We need the link between a robot's shoulder and elbow, 1,500 a year. The shoulder lifts it, so keep it light.

Datum: shoulder axis; x forward, z to the elbow, depth outward from the reducers' common seating plane. Angles run from x towards z.
- Shoulder reducer: pilot 134, flange 159, sixteen M6 threads on 147, in eights at 10° steps from −32° and 172°.
- Elbow reducer, z 614: pilot 112, flange 133, sixteen M5 clearance holes on 123, evenly spaced.
- Both reach 27 deep and run in grease.
- Stop buffers, 20 × 24: shoulder, radius 99, 13 either side of 116°, depth −2; elbow, radius 85, 17 either side of −111°, depth −14.
- A 44 mm cable boot passes both hubs at depth 105. Between them the cable runs protected, on M5 brackets at x/z −42/165 and −40/405.
- Zero marks: pads at x/z −54/122, depth −7, and −28/484, depth −13, each with two M4 threads 20 apart. Leave M5 and M6 threads for a switch cam and other equipment.

Peak bending from the drive is 1,250 N m; the offset load adds 70 N m of twist. A full-speed stop at the elbow presses its rib with about 23 kN. Expect splashes.

Two hubs, a hollow beam and stop ribs in one light piece suggest a casting. A356 in sand needs only patterns and cores at this volume. Both reducer seats are milled in one set-up, which keeps the axes parallel.

The beam lies 67 to 135 mm outside the seating plane, so the cable at 105 mm runs straight into it. Its section is about 105 × 68 mm, with a channel some 65 mm wide. An 11 mm wall closes the channel to a box against the twist; its arched ends let the cable in. A milled outer face takes a lid. The channel's walls are still drawn straight, but its core must leave a core box: give them 2° of draft, narrowing to the floor, before patterns are made.

At 1,250 N m the middle sees about 14 MPa, so stiffness rules there, not strength. The elbow's stop is harder: 23 kN at radius 85 mm gives 1,955 N m, or some 22 MPa in the beam. It also bends the rib's 22 × 34 mm tip, 15 mm from its root: 345,000 N mm / 4,240 mm³ = 81 MPa. That is too near yield for A356 as cast, so the arm must be heat-treated to T6, which yields at 165 MPa or more. The load of the shoulder's stop is not given yet; it bends the beam too, as the forearm and its load swing on, so rib and beam both need the same sums before patterns are made.

The shoulder's screws pass through from outside, because that reducer is threaded; the elbow's threads are in the arm. Rooms 32 mm deep, and deeper in the middle, clear the reducers' ends and hold grease, with plugs outside. The ribs are 26 and 34 mm thick, to meet the buffers flat.

CAD program (CadQuery, mm):

```python
"""Lower arm. The reducers' seating plane is y = -63; the brief's depth runs from it along -y."""

import math
import cadquery as cq

Y = cq.Vector(0, 1, 0)
ARM_LENGTH = 614
STOCK = 2
DRAFT = 1  # degrees from the parting on the outside of the casting; the channel is drawn with straight walls
LEAD = 0.5  # lead-in chamfer of seats and pilots
EASY = 0.12  # more play at the wide pilots on which no gear mesh depends
PITCH = {4: 0.7, 5: 0.8, 6: 1}
CLEAR = {6: 6.6}

LARGE = dict(flange=159, body=134, pcd=147, bolt=6)  # swivel and shoulder
SMALL = dict(flange=133, body=112, pcd=123, bolt=5)  # elbow
CASE_SEAT = 44
GREASE_ROOM = 76
MOTOR_TO_CARRIER = 34
PLUG = 10  # grease plugs DIN 906 M10 x 1
MOTOR_Y = 15  # faces of the shoulder and elbow motors
CARRIER_Y = MOTOR_Y - MOTOR_TO_CARRIER
CHEEK_Y = -45
TIE_Y = -138
ARM_PAD, STOP_WIDTH, LUG_H = (20, 24), 22, 29
SHOULDER_STOP = dict(radius=88, angle=116, rib=26, face=CHEEK_Y)
ARM_SEAT_Y = CARRIER_Y - CASE_SEAT
ARM_FACE_Y = -198
ARM_GATE = cq.Vector(0, -88, -84)  # the land that is left of the ingate, on the parting
BEAM = [(-25, -52, 52, -114, -80, 15), (10, -68, 60, -126, -76, 20), (50, -88, 46, -156, -78, 24), (95, -101, 20, -186, -100, 24), (145, -105, 4, -196, -124, 22), (210, -105, 0, -196, -130, 20),
        (360, -102, -2, -196, -130, 20), (425, -98, 3, -196, -126, 21), (480, -89, 15, -184, -106, 24), (545, -74, 42, -149, -76, 24), (614, -63, 63, -123, -68, 24)]  # z, back, front, outside, inside, corner
CHANNEL = [(-40, 10, 5), (28, 10, 5), (-20, 135, 150), (-17, 440, 200), (32, 590, 5), (-34, 590, 5), (-82, 450, 200), (-85, 120, 150)]
CHANNEL_FLOOR = [(-210, 0), (-113, 0), (-113, 60, 40), (TIE_Y, 118, 30), (TIE_Y, 462, 60), (-106, 545, 14), (-128, 574, 10), (-128, 600), (-210, 600)]  # y, z
ARM_COVER = [(-98, 130, 8), (-4, 142, 8), (-5, 300, 500), (-1, 428, 8), (-97, 434, 8), (-101, 200, 300)]
ARM_COVER_SCREWS = [(-11, 154), (-12, 216), (-9, 418), (-89, 424), (-93, 200), (-91, 140)]
ARM_WINDOWS, ARM_BOSSES = [(-54, 352), (-54, 279)], [(-12, 418), (-88, 430), (-94, 199), (-15, 227)]
ARM_TIES = [(-42, 165), (-40, 405)]
BRIDGE_T, BRIDGE_ARCHES = 11, [(-52, 146), (-49, 424)]
ARM_HOLES = [(-88, 306), (-17, 204)]
HUB_LANDS, HUB_BOSSES = (26, -46), (100, 170)
HUB_HOLES = (-46, -62, -78)
HUB_ANGLES = [start + 10 * k for start in (-32, 172) for k in range(8)]
ARM_PLUGS = [cq.Vector(-12, -107, -54), cq.Vector(14, -117, -24), cq.Vector(0, -126, ARM_LENGTH + 22), cq.Vector(-22, -126, ARM_LENGTH)]
MARK_PADS = [(-54, 122, -56), (-28, 484, -50)]  # x, z and face of the pads for the zero marks
WEB_Y = -33
ELBOW_STOP = dict(radius=74, angle=-111, rib=34, face=WEB_Y)


def ray(angle):
    """The direction at an angle about the y axis, from x to z."""
    return cq.Vector(math.cos(math.radians(angle)), 0, math.sin(math.radians(angle)))


def circle(y, d, angles, z=0):
    return [cq.Vector(0, y, z) + ray(a) * (d / 2) for a in angles]


def on(y, points):
    """Points (x, z), set in the plane across the y axis."""
    return [cq.Vector(x, y, z) for x, z in points]


def rect(u0, u1, v0, v1, r=0):
    return [(u0, v0, r), (u1, v0, r), (u1, v1, r), (u0, v1, r)]


def corner(before, here, after):
    """Point, radius, directions to both neighbours and half the angle of a corner."""
    p, r = cq.Vector(*here[:2]), here[2] if len(here) > 2 else 0
    a, b = (cq.Vector(*before[:2]) - p).normalized(), (cq.Vector(*after[:2]) - p).normalized()
    return p, r, a, b, a.getAngle(b) / 2


def rounded(plane, corners):
    """The closed outline of (u, v) or (u, v, radius) on a workplane."""
    path = None
    for trio in zip(corners[-1:] + corners, corners, corners[1:] + corners):
        p, r, a, b, half = corner(*trio)
        start, end = p + a * (r / math.tan(half)), p + b * (r / math.tan(half))
        path = plane.moveTo(start.x, start.y) if path is None else path.lineTo(start.x, start.y)
        if r:
            middle = p + (a + b).normalized() * (r / math.sin(half) - r)
            path = path.threePointArc((middle.x, middle.y), (end.x, end.y))
    return path.close()


def inset(corners, d):
    """A counterclockwise outline, moved inward."""
    moved = []
    for trio in zip(corners[-1:] + corners, corners, corners[1:] + corners):
        p, r, a, b, half = corner(*trio)
        side = 1 if b.cross(a).z > 0 else -1  # -1 at a hollow corner
        p = p + (a + b).normalized() * (side * d / math.sin(half))
        moved.append((p.x, p.y, r - side * d))
    return moved


def lean(height):
    return height * math.tan(math.radians(DRAFT))


def across(y):
    return cq.Workplane("XZ", origin=(0, y, 0))


def radial(z, y, angle):
    """A workplane that faces +y, with its x along a ray from a crosswise axis."""
    return cq.Workplane(cq.Plane(cq.Vector(0, y, z), ray(angle), Y))


def cylinders(spots, way, d, length):
    return cq.Workplane("XY").newObject([cq.Solid.makeCylinder(d / 2, length, s, way) for s in spots])


def turn(profile, z=0):
    """The solid of a half section (radius, y, corner radius) about a crosswise axis."""
    return rounded(cq.Workplane("XY", origin=(0, 0, z)), profile).revolve(360, (0, 0, 0), (0, 1, 0))


def eased(rows, count):
    """Rows at even steps of their first number, on curves that never overshoot the given ones."""
    rates = [[(v - u) / (b[0] - a[0]) for u, v in zip(a, b)] for a, b in zip(rows, rows[1:])]
    slopes = [rates[0], *([2 * p * q / (p + q) if p * q > 0 else 0 for p, q in zip(a, b)] for a, b in zip(rates, rates[1:])), rates[-1]]
    for i in range(count):
        s = rows[0][0] + (rows[-1][0] - rows[0][0]) * i / (count - 1)
        k = max(j for j in range(len(rows) - 1) if rows[j][0] <= s)
        h = rows[k + 1][0] - rows[k][0]
        t = (s - rows[k][0]) / h
        yield [(1 + 2 * t) * (1 - t) ** 2 * a + t * (1 - t) ** 2 * h * p + t * t * (3 - 2 * t) * b + t * t * (t - 1) * h * q for a, b, p, q in zip(rows[k], rows[k + 1], slopes[k], slopes[k + 1])]


def loft_section(z, x0, x1, y0, y1, r):
    s, edges = lean(y1 - y0) / 2, []
    corners = [cq.Vector(x, y, z) for x, y in ((x0 + s, y0), (x1 - s, y0), (x1 + s, y1), (x0 - s, y1))]
    for before, p, after in zip(corners[-1:] + corners, corners, corners[1:] + corners):
        a, b = (before - p).normalized() * r, (after - p).normalized() * r
        edges += [cq.Edge.makeBezier([p + a, p + a * 0.45, p + b * 0.45, p + b]), cq.Edge.makeLine(p + b, after - b)]
    return cq.Wire.assembleEdges(edges)


def sculpt(rows, count):
    """A loft along z through rounded sections (z, x0, x1, y0, y1, radius)."""
    return cq.Workplane(obj=cq.Solid.makeLoft([loft_section(*row) for row in eased(rows, count)]))


def drill_point(d):
    return d / 2 * math.tan(math.radians(20))


def bits(spots, way, profile):
    """Tools of a half section (radius, height), set at the spots."""
    tool = cq.Workplane("XZ").polyline(profile).close().revolve(360, (0, 0, 0), (0, 1, 0)).val()
    return cq.Workplane("XY").newObject([tool.moved(cq.Location(cq.Plane(s, None, way))) for s in spots])


def drill(spots, way, d, depth):
    return bits(spots, way, [(0, -depth - drill_point(d)), (d / 2, -depth), (d / 2, 0), (0, 0)])


def tap(spots, way, d, depth, pitch=None):
    pitch = pitch or PITCH[d]
    core, deep = round(d - pitch + 0.01, 1), depth + 2 * pitch
    return bits(spots, way, [(0, -deep - drill_point(core)), (core / 2, -deep), (core / 2, -depth), (d / 2, -depth), (d / 2, 0), (0, 0)])


def reducer_seat(z, unit):
    """Reducer face, case pilot and grease room."""
    face, pilot, room = (unit["flange"] + 12) / 2, (unit["body"] + EASY) / 2, (unit["body"] - 3) / 2
    top, step, floor = ARM_SEAT_Y + STOCK + 1, ARM_SEAT_Y - 12, ARM_SEAT_Y - (GREASE_ROOM - CASE_SEAT)
    return turn([(0, top), (face, top), (face, ARM_SEAT_Y), (pilot + LEAD, ARM_SEAT_Y), (pilot, ARM_SEAT_Y - LEAD),
                 (pilot, step), (room, step), (room, floor), (0, floor)], z)


def buffer_y(stop):
    return stop["face"] - LUG_H + 1 + ARM_PAD[1] / 2


def hub_boss(way):
    return [cq.Vector(0, ARM_GATE.y, ARM_LENGTH) + way * 75]


def lower_arm_casting():
    seat = ARM_SEAT_Y + STOCK
    arm = sculpt(BEAM, 22)
    arm = arm.union(turn([(0, seat), (83.3, seat), (83.8, ARM_GATE.y), (83.3, -104, 4), (62, -107, 20), (48, -119, 20), (0, -119)]))  # shoulder hub
    arm = arm.union(turn([(0, seat), (69.5, seat), (70, ARM_GATE.y), (68, -128, 28), (0, -128)], ARM_LENGTH))  # elbow hub

    top = ARM_FACE_Y - STOCK
    cover = [rounded(across(-170), ARM_COVER).val(), rounded(across(top), inset(ARM_COVER, lean(-170 - top))).val()]
    arm = arm.union(cq.Workplane(obj=cq.Solid.makeLoft(cover, True)))

    gate = rect(-20, 20, ARM_GATE.z - STOCK, ARM_GATE.z + 10, 1)
    arm = arm.union(rounded(across(ARM_GATE.y), gate).extrude(11, both=True, taper=DRAFT))
    for x, z, y in MARK_PADS:
        pad = rounded(cq.Workplane("ZX", origin=(x, -132, z)), rect(-14, 14, -20, 20, 7)).extrude(y + 132, taper=DRAFT)
        arm = arm.union(pad.faces(">Y").edges().fillet(2))

    for hub, stop in ((0, SHOULDER_STOP), (ARM_LENGTH, ELBOW_STOP)):  # ribs that meet the buffers
        radius = stop["radius"]
        for inner, outer, root, top, r in ((radius - 12, 135, -120, ARM_SEAT_Y - 1, 4), (radius, radius + STOP_WIDTH, ARM_SEAT_Y - 1, stop["face"] - 4, 1.5)):
            half = stop["rib"] / 2 + lean(buffer_y(stop) - root)
            arm = arm.union(rounded(radial(hub, root, stop["angle"]), rect(inner, outer, -half, half, r)).extrude(top - root, taper=DRAFT))

    # channel for the harness
    floor = rounded(cq.Workplane("YZ", origin=(-100, 0, 0)), CHANNEL_FLOOR).extrude(150)
    arm = arm.cut(rounded(across(-90), CHANNEL).extrude(120).intersect(floor))

    # a wall under the cover closes the channel to a box
    bridge = rounded(across(ARM_FACE_Y + BRIDGE_T), rect(-90, -12, 150, 420)).extrude(BRIDGE_T + STOCK)
    arm = arm.union(bridge.cut(cylinders(on(TIE_Y, BRIDGE_ARCHES), -Y, 66, 70)))

    for hub, floor in ((0, -104), (ARM_LENGTH, -116)):  # the hubs are cored
        arm = arm.cut(turn([(0, -80), (44, -80), (42, floor, 6), (0, floor)], hub))
    arm = arm.cut(cylinders(on(-145, ARM_WINDOWS), Y, 50, 25))
    arm = arm.union(cylinders(on(-122, ARM_BOSSES), -Y, 17, 15))
    for angle in HUB_LANDS:
        arm = arm.union(rounded(radial(0, -104.5, angle), rect(74, 86, -9, 9, 2)).extrude(ARM_SEAT_Y - 1 + 104.5))
    for angle in HUB_BOSSES:
        arm = arm.union(cylinders(hub_boss(ray(angle)), -ray(angle), 22, 14))
    return arm


arm = lower_arm_casting()

# stub of the ingate, cover face
arm = arm.cut(cq.Workplane("XY").box(64, 26, 24).translate((0, ARM_GATE.y + 1, ARM_GATE.z - 12)))
arm = arm.cut(cq.Workplane("XY").box(108, STOCK + 1, 312).translate((-51, ARM_FACE_Y - (STOCK + 1) / 2, 282)))

# reducer seats, shoulder screw heads, plug faces
arm = arm.cut(reducer_seat(0, LARGE)).cut(reducer_seat(ARM_LENGTH, SMALL))
arm = arm.cut(cylinders(circle(-96, LARGE["pcd"], HUB_ANGLES), -Y, 11, 52))
arm = arm.cut(cylinders(ARM_PLUGS, -Y, 15, 94))

for tools in (
    drill(circle(ARM_SEAT_Y, LARGE["pcd"], HUB_ANGLES), Y, CLEAR[LARGE["bolt"]], 34),  # shoulder screws
    tap(circle(ARM_SEAT_Y, SMALL["pcd"], [22.5 * k for k in range(16)], ARM_LENGTH), Y, SMALL["bolt"], 12),  # elbow screws
    tap([cq.Vector(x + dx, y, z) for x, z, y in MARK_PADS for dx in (-10, 10)], Y, 4, 8),  # zero mark holes
    tap(on(-122, ARM_BOSSES), Y, 6, 9),  # equipment bosses
    tap(on(-129, ARM_HOLES), Y, 6, 11),  # equipment holes
    tap(on(ARM_FACE_Y, ARM_COVER_SCREWS), -Y, 5, 12),  # cover screws
    tap(on(TIE_Y, ARM_TIES), -Y, 5, 15),  # cable brackets
    tap(ARM_PLUGS, -Y, PLUG, 15, 1),  # grease ports
    tap(circle(-106, 150, HUB_HOLES), -Y, 5, 11),  # holes for a switch cam
    *(tap(hub_boss(ray(angle)), ray(angle), 6, 10) for angle in HUB_BOSSES),  # equipment boss
):
    arm = arm.cut(tools)

result = arm
```
